- What it does: carries one side of an underwater pool cleaner, grips wet tile on floor and wall, and takes the drive from the rear wheel to the front one.
- Wheels: two, on fixed centres 195 mm apart, with no tensioner. Each has 81 teeth, 76.2 mm tip radius and 73.5 mm root radius, 3.5 mm wide at the root and 1.6 mm at the tip, on a face 28.5 mm wide.
- Sideways hold: outside each wheel a 3.5 mm groove separates it from a cover of 73.3 mm radius.
- Floor: about 86 mm below the axles.
- Torque at the driven wheel: 2 N m rated, 5 N m peak, at 23 rpm.
- Only about 8.5 N presses the whole robot on a wall.
- Chlorine, salt, sand, sun.
- 40,000 a year.

With fixed centres, the belt's own stretch must keep it tight. I mould it endless in EPDM of 75 Shore A, which stands chlorine and sun, and make it 7 mm short on an 869 mm loop. At 0.8 % the 38 × 2.5 mm band pulls with about 10 MPa × 95 mm² × 0.008 = 8 N.

Inside are 146 teeth, 2.5 mm high. Stretched, their pitch is 6.0 mm, which matches 81 teeth on the wheel.

A flange 2.4 mm thick and 6.5 mm deep runs in the groove beside the wheel, with 0.55 mm of play on each side, and keeps the belt from walking off when the robot steers.

Outside, 64 ribs stand 7.5 mm high and taper from 5.6 to 2 mm, so they leave the mould easily and their narrow tips give on the tile. A lip along the outer edge thickens the last 4 mm of the band.

The model, in FreeCAD:

```python
"""Track."""

import math
import FreeCAD as App
import Part
from FreeCAD import Vector

UP = Vector(0, 0, 1)
AXLE_X, AXLE_Z = 97.5, 85
TRACK_Y, TRACK_W = 154.5, 38
BAND_R, TREAD_R, RIBS, FIRST_RIB = 75, 77.5, 64, 2
RIB_ROOT, RIB_TIP = (5.6, 37.6), (2, 33)
BELT_TEETH, BELT_TIP_R, BELT_TOOTH = 146, 72.5, (3.7, 1.6)
LIP_W, LIP_R = 4, 73.7
GUIDE_R, GUIDE_T, GUIDE_PLAY = 68.5, 2.4, 0.55  # a flange inside the track runs in the groove between each wheel and its cover
WHEEL_Y = 157.5
WHEEL_W = 28.5


def slot(r, z, width):
    """A solid slot of radius r around both axles, from z up."""
    a, b = Vector(-AXLE_X, r, z), Vector(AXLE_X, r, z)
    c, d = Vector(AXLE_X, -r, z), Vector(-AXLE_X, -r, z)
    wire = Part.Wire([
        Part.LineSegment(a, b).toShape(),
        Part.Arc(b, Vector(AXLE_X + r, 0, z), c).toShape(),
        Part.LineSegment(c, d).toShape(),
        Part.Arc(d, Vector(-AXLE_X - r, 0, z), a).toShape(),
    ])
    return Part.Face(wire).extrude(UP * width)


def oblong(x, z, size):
    """A rectangular wire across the x axis, centred at height z."""
    y, h = size[0] / 2, size[1] / 2
    return Part.makePolygon([Vector(x, -y, z - h), Vector(x, y, z - h), Vector(x, y, z + h),
                             Vector(x, -y, z + h), Vector(x, -y, z - h)])


PITCH_R = (BAND_R + TREAD_R) / 2
BELT_L = 4 * AXLE_X + 2 * math.pi * PITCH_R
GUIDE_Z = WHEEL_Y + WHEEL_W + GUIDE_PLAY - TRACK_Y  # from the track's inner edge


def on_belt(shape, s):
    """The shape at s along the belt from the top of the front wheel: origin on the line of the axles, x outward."""
    lap, s = divmod(s % BELT_L, BELT_L / 2)
    x, turn = min(s, 2 * AXLE_X) - AXLE_X, math.degrees(max(s - 2 * AXLE_X, 0) / PITCH_R)
    place = (App.Placement(Vector(0, 0, 0), App.Rotation(UP, 180 * lap))
             * App.Placement(Vector(x, 0, 0), App.Rotation(UP, 90 - turn)))
    return shape.transformed(place.toMatrix())


bands = [slot(TREAD_R, z, width).cut(slot(r, z, width))
         for r, z, width in ((BAND_R, 0, TRACK_W), (LIP_R, TRACK_W - LIP_W, LIP_W), (GUIDE_R, GUIDE_Z, GUIDE_T))]
track = bands[0].multiFuse(bands[1:]).removeSplitter()

root, tip = (w / 2 for w in BELT_TOOTH)
section = [(BELT_TIP_R, -tip), (BAND_R + 0.2, -root), (BAND_R + 0.2, root), (BELT_TIP_R, tip)]
profile = Part.makePolygon([Vector(x, y, 2) for x, y in section + section[:1]])
tooth = Part.Face(profile).extrude(UP * (GUIDE_Z - 1))
cleat = Part.makeLoft([oblong(r, TRACK_W / 2 - shift, size)
                       for r, size, shift in ((TREAD_R - 0.3, RIB_ROOT, 0), (AXLE_Z, RIB_TIP, 0.8))], True, True)
teeth = [on_belt(tooth, BELT_L / 4 + AXLE_X + (k + 0.5) * BELT_L / BELT_TEETH) for k in range(BELT_TEETH)]
cleats = [on_belt(cleat, FIRST_RIB + k * BELT_L / RIBS) for k in range(RIBS)]

result = track.multiFuse(teeth + cleats)
Part.show(result)
```
